This piece grips a servo at one end of a robot's shin or upper arm and joins it to the bracket of the joint at the other end.

Origin on the servo's axis, x toward the case's long end, z along the axis. The case fills x -10 to 30, y ±10, z -21 to 19. Its M2 screw holes are at (20.5, ±7) and (27.5, 0) on the z = 19 face, and at (12.5, ±7.5) and (27.5, ±7.5) on the z = -21 face.

Discs 20 mm across turn about the axis, from z = 22.3 outward on one side and from z = -21.4 on the other. A fork turns outside them, its inner faces at z = ±25.3.

That bracket's back lies at x = 38, held by four M2 screws on a 9.9 mm square centred on y = 0, z = 0; their ends and nuts, 2.6 mm in all, are on the servo's side.

The joint carries 0.58 N m in use and 1.47 N m at stall. Indoors; 1,200 a year.

The servo can be held by its two end faces, so the holder is a U that the case slides into, cut from 1.2 mm 5052-H32 and bent.

The cheeks are 40.3 mm apart for a 40 mm case. The 0.3 mm of play lets it slide in between two bent walls, and the screws draw the gap shut. All seven case holes are used.

The rear disc turns in the plane of the rear cheek, which therefore has a 22 mm round cut-out, 1 mm clear of the disc. The output cheek ends in a rounded nose at x = 11, just outside the disc's edge. Screw heads on the rear cheek reach z = -23.8, 1.5 mm inside the fork.

The web's inner face is at x = 36.8. That leaves 6.8 mm behind the case, and 4.2 mm beyond the screw ends. Lips along the web stiffen it and stop at x = 31, 1 mm from the case. They are bent before the cheeks.

The model, in build123d:

```python
"""Servo holder."""

import math
from build123d import *

T = 1.2
BEND_R = 1.2
SETBACK = T + BEND_R
M2_CLEAR = 2.2
M2_WIDE = 2.4  # where a bend lies between two rows of screws
CENTRE_HOLE = 8
CORNER_R = 1
CASE_TOP, CASE_BACK = 19, -21
SEAT_PLAY = 0.3  # behind a servo that sits between two bent cheeks; the screws draw it shut
SEAT_BACK = CASE_BACK - SEAT_PLAY
TOP_HOLES = [(20.5, -7), (20.5, 7), (27.5, 0)]
BACK_HOLES = [(12.5, -7.5), (12.5, 7.5), (27.5, -7.5), (27.5, 7.5)]  # M2 on a 15 mm square
DISC_CIRCLE = 14
GRID = DISC_CIRCLE / 2 * math.sin(math.radians(45))  # the same circle, turned by 45 degrees
DISC_ROOM = 11  # radius kept free round an idler disc
LINK_W = 22
HOLDER_BACK, HOLDER_LIP, HOLDER_EYE, HOLDER_NOSE, HOLDER_HEEL = 38, 7, 20.5, 11, 9.5
LIP_GAP = 0.5


def fold(flat, start, end, angle=90):
    """Bends the sheet that lies on a plane along its edge from start to end, with the metal on the left, up for a positive angle.
    Gives the flange's plane: zero in the middle of the edge where the bend ends, y out along the flange."""
    a, b = flat.from_local_coords(start), flat.from_local_coords(end)
    middle, along, up = (a + b) / 2, (a - b).normalized(), flat.z_dir
    pivot = Axis(middle + up * (SETBACK if angle > 0 else -BEND_R), along if angle > 0 else -along)
    edge = Face(Wire.make_polygon([a, b, b + up * T, a + up * T]))
    add(Solid.revolve(edge, abs(angle), pivot))
    centre = pivot.position + (middle - pivot.position).rotate(pivot.located(Pos(-pivot.position)), abs(angle))
    return Plane(centre, x_dir=along, z_dir=up.rotate(Axis((0, 0, 0), along), angle))


def outline(*points):
    """A face from its corners, whichever way round they run."""
    twice_area = sum(a[0] * b[1] - a[1] * b[0] for a, b in zip(points, points[1:] + points[:1]))
    return Face(Wire.make_polygon(points if twice_area > 0 else points[::-1]))


def span(x0, x1, y0, y1):
    return outline((x0, y0), (x1, y0), (x1, y1), (x0, y1))


def holes(places, d=M2_CLEAR):
    with Locations(*places):
        Circle(d / 2, mode=Mode.SUBTRACT)


def flange(plane, width, height):
    """A plain flange with its two free corners rounded."""
    with BuildSketch(plane) as tab:
        Rectangle(width, height, align=(Align.CENTER, Align.MIN))
        fillet(tab.vertices().group_by(Axis.Y)[-1], CORNER_R)
    extrude(tab.sketch, amount=T)


def lipped_web(back, z0, z1, lip, rows, lips=(-1, 1)):
    """The web of a U at x = back, between cheeks whose inner faces lie at z0 and z1, with the cheeks' bends and a lip on each of the given sides."""
    web = Plane((back, 0, (z0 + z1) / 2), x_dir=(0, 0, 1), z_dir=(-1, 0, 0))
    length, half = (z1 - z0) / 2 - BEND_R, LINK_W / 2 - SETBACK
    with BuildSketch(web) as sketch:
        Rectangle(2 * length, 2 * half)
        with Locations((-(z0 + z1) / 2, 0)):
            Circle(CENTRE_HOLE / 2, mode=Mode.SUBTRACT)
            with GridLocations(2 * GRID, 2 * GRID, rows, 2):
                Circle(M2_CLEAR / 2, mode=Mode.SUBTRACT)
    extrude(sketch.sketch, amount=T)
    for s in (-1, 1):
        fold(web, (s * length, -s * half), (s * length, s * half))
    for s in lips:
        flange(fold(web, (s * length, s * half), (-s * length, s * half)), z1 - z0 - 2 * LIP_GAP, lip - SETBACK)


with BuildPart() as holder:
    lipped_web(HOLDER_BACK, SEAT_BACK, CASE_TOP, HOLDER_LIP, 2)
    with BuildSketch(Plane.XY.offset(CASE_TOP)):
        add(span(HOLDER_NOSE + LINK_W / 2, HOLDER_BACK - SETBACK, -LINK_W / 2, LINK_W / 2))
        with Locations((HOLDER_NOSE + LINK_W / 2, 0)):
            Circle(LINK_W / 2)
        holes([(HOLDER_EYE, 0)], CENTRE_HOLE)
        holes(TOP_HOLES + [(HOLDER_EYE - DISC_CIRCLE / 2, 0)])
    extrude(amount=T)
    with BuildSketch(Plane.XY.offset(SEAT_BACK - T)) as cheek:
        add(span(HOLDER_HEEL, HOLDER_BACK - SETBACK, -LINK_W / 2, LINK_W / 2))
        fillet(cheek.vertices().group_by(Axis.X)[0], CORNER_R)
        holes([(0, 0)], 2 * DISC_ROOM)
        holes([(HOLDER_EYE, 0)], CENTRE_HOLE)
        holes(BACK_HOLES, M2_WIDE)
    extrude(amount=T)

result = holder.part
```
